- Job: guide two battery packs into their bay on a spraying drone, and stop them sliding back out.
- Datum: the tank's flat top, and the bay's middle. The packs go in forwards.
- Packs: each 90 x 200 x 62 mm, 2.65 kg, soft plastic skin, side by side over 182 mm. Seated, they rest 3.5 mm above the datum and their rear faces lie 100 mm behind the middle. A strap holds them down.
- Tray: 1.5 mm sheet on the datum, ending 115 mm behind the middle. M4 threads lie under it at 78 mm either side, 108 mm behind.
- The tank's top is flat to 133 mm behind the middle, and then rounds down.
- Way in: an edge 76 mm above the datum hangs over it. Cables pass 98 mm to one side.
- Load: both packs pushing back at 1 g, 52 N.
- Dust, spray mist, daily pack changes.
- 200 a year.

The packs have to climb over whatever stops them, so stop and ramp are one piece. Its top is 7.5 mm above the tank. That leaves a 4 mm step behind the seated packs, and 76 - 7.5 - 62 = 6.5 mm over a pack on its way in. The step stands 0.5 mm behind the packs, so they drop in freely.

The slope rises over 18 mm at about 20 degrees from a 0.8 mm toe. The underside is stepped: it rests on the tray in front and on the tank behind, so it covers the tray's cut edge, which would otherwise scrape the packs.

At 184 mm wide it supports both packs and clears the cables. Two M4 screws go through it and the tray into the tank's threads. Their heads are sunk 2.6 mm, below the sliding face.

PA12 is kind to the packs' skin and stands washing. The packs tip and drag over the step's top front edge at every change, and a square edge would chafe their skin. So it is rounded to 1 mm, which leaves 4 - 1 = 3 mm of upright face to stop them. At 200 a year a mould wouldn't pay, so it is printed from nylon powder.

The model, in CadQuery:

```python
"""Pack ramp. The packs slide up it and drop in ahead of it; under their strap its face is their rear stop"""

import cadquery as cq

CLEAR = {3: 3.4, 4: 4.5, 5: 5.5}
PACK = (90, 200, 62)
PACK_GAP = 2
PACK_PLAY = 0.5
BAND_T = 2
TRAY_L = 230
TRAY_T = 1.5
TRAY_BEND = 1.5
TRAY_SCREW = (78, 108)
RAMP_H, RAMP_L, RAMP_TOE, RAMP_SINK = 7.5, 18, 0.8, (8.2, 2.6)
RAMP_ROUND = 1  # the packs drag over the step's top front edge


PACKS_X = PACK[0] + PACK_GAP / 2
TRAY_X = PACKS_X + BAND_T + PACK_PLAY - TRAY_BEND

face, heel = -PACK[1] / 2 - PACK_PLAY, -TRAY_L / 2 - PACK_PLAY
ramp = (
    cq.Workplane("YZ")
    .moveTo(face, TRAY_T)
    .lineTo(face, RAMP_H - RAMP_ROUND)
    .tangentArcPoint((face - RAMP_ROUND, RAMP_H), relative=False)
    .lineTo(heel, RAMP_H)
    .lineTo(heel - RAMP_L, RAMP_TOE)
    .lineTo(heel - RAMP_L, 0)
    .lineTo(heel, 0)
    .lineTo(heel, TRAY_T)
    .close()
    .extrude(TRAY_X, both=True)
    .faces(">Z")
    .workplane(origin=(0, 0, RAMP_H))
    .pushPoints([(x, -TRAY_SCREW[1]) for x in (-TRAY_SCREW[0], TRAY_SCREW[0])])
    .cboreHole(CLEAR[4], *RAMP_SINK)
)

result = ramp
```
